A patrol robot carries cameras on a tall mast, and the mast's posts must not rock fore and aft. One brace on each side ties the front mast post to the frame's front post.

- Both posts are 20 mm square steel tubes in one line. Take x from the front post's rear face and z from the ground: the mast post's front face is at x 113.
- Both posts end under a rail at z 498. The front one starts at z 111, the mast post at z 250.
- An electronics tray ends 16 mm inboard of the tubes' centre line.
- Worst push: 170 N fore and aft at the top of the mast. On each side it loads the mast post with 85 N along x and up to 600 N vertically.
- The wheels shake the frame at 30 to 50 Hz, so stiffness matters more than strength.
- 300 a year, in a welded and coated frame.

In a brace that rises 120 mm over 113 mm, 85 N along x become 124 N. If it also took the whole 600 N, that would add 825 N: about 10 MPa in a strip 33 mm across and 3 mm thick. Such a strip, 165 mm long, buckles only above 5 kN, so a flat plate is enough and a tube with mitred ends would be wasted work.

It is laser-cut from 3 mm S235, which welds to the posts, and needs no bend. Both ends are cut upright, so each lies along its post for 48 mm of weld. The lower end starts at z 320, and the upper one stops at z 488, 10 mm under the rail, so it holds the mast post close to the top. Set on the tubes' centre line, the plate leaves 8.5 mm of tube face on either side for the weld and stays clear of the tray.

CAD program (FreeCAD, mm):

```python
"""Mast brace, lying flat: y is the height above the ground, z the thickness, and the front post's rear face is at x = -30."""

import FreeCAD as App
import Part
from FreeCAD import Vector

MAST_X = 141
SIDES = (-1, 1)  # here: before and behind the mast's axis
PLATE_T = 3  # thickness of the brace
TUBE = 20
POSTS_X = (-40, 450)
BEARER_HOLE = (48, 28)
BEARERS_X = [MAST_X + way * BEARER_HOLE[0] for way in SIDES]
BRACE_Z, BRACE_HIGH = (320, 440), 48  # its lower edge at the front post and at the mast post


front, rear, (low, high) = POSTS_X[0] + TUBE / 2, BEARERS_X[0] - TUBE / 2, BRACE_Z
corners = [
    Vector(front, low, 0),
    Vector(rear, high, 0),
    Vector(rear, high + BRACE_HIGH, 0),
    Vector(front, low + BRACE_HIGH, 0),
]
brace = Part.Face(Part.makePolygon(corners + corners[:1])).extrude(Vector(0, 0, PLATE_T))

result = brace
Part.show(result)
```
